Plus and minus of a robot's charging socket each need a fixed contact, 1,600 a year in all. A sprung pin on the dock presses on it from the front, many times a day, and 8 A flow.

The contact sits in the socket's floor, a plastic wall 3 mm thick, whose front face is the datum. Its nearest neighbour, 14.5 mm away, centre to centre, is the pilot contact, whose face lies 3 mm in front of the wall. The other power contact stands beyond it, 29 mm away. The dock must meet the power contacts at least 3 mm before it meets the pilot, and leave them later.

Behind the wall, the lead arrives with an M4 ring terminal, 0.75 mm thick. There are 25 mm of room. The connection must not work loose or turn when someone tightens it, as the wall is the only thing to hold against. The hall is dusty but dry.

A round part with a thread, in these numbers, is bar work on a lathe. Free-cutting brass turns cleanly and conducts well. Silver plating keeps the contact resistance low where the pin lands.

The head is 8 mm across, which leaves 6.5 mm of air to a neighbour of the same width. It stands 7 mm high, so the dock touches it 4 mm before the pilot. A 1 mm chamfer takes off the edge that a pin could catch.

Behind the head, a knurled neck of 5 mm is pressed into a hole 0.08 mm smaller and stops the contact from turning. It is 2.5 mm long, shorter than the wall, so the nut clamps the plastic and not the neck.

The M4 stud ends 15 mm behind the head. Past the wall that leaves 12 mm for two locking nuts, the terminal and a third nut, 10.4 mm together. At the thread relief, 3 mm across, 8 A make about 1.1 A/mm².

The model, in CadQuery:

```python
"""Charge contact."""

import cadquery as cq

CONTACT_STUD = 15
CONTACT_EDGE = 1
RELIEF = 1.4
CONTACT_D, CONTACT_L, CONTACT_M = 8, 7, 4
NECK_D = 5
NECK_L = 2.5
LEAD_IN = 0.5
PITCH = {3: 0.5, 4: 0.7, 5: 0.8, 6: 1, 10: 1.5}
d = CONTACT_D
length = CONTACT_L
thread = CONTACT_M

pin = cq.Workplane("XY").circle(d / 2).extrude(length).edges(">Z").chamfer(CONTACT_EDGE)
stud = cq.Workplane("XY").circle(thread / 2).extrude(-CONTACT_STUD).edges("<Z").chamfer(LEAD_IN)
neck = cq.Workplane("XY").circle(NECK_D / 2).extrude(-NECK_L)
relief = (  # thread relief
    cq.Workplane("XY", origin=(0, 0, -NECK_L))
    .circle(NECK_D / 2)
    .circle((thread - RELIEF * PITCH[thread]) / 2)
    .extrude(-2 * PITCH[thread])
)

result = pin.union(stud).union(neck).cut(relief)
```
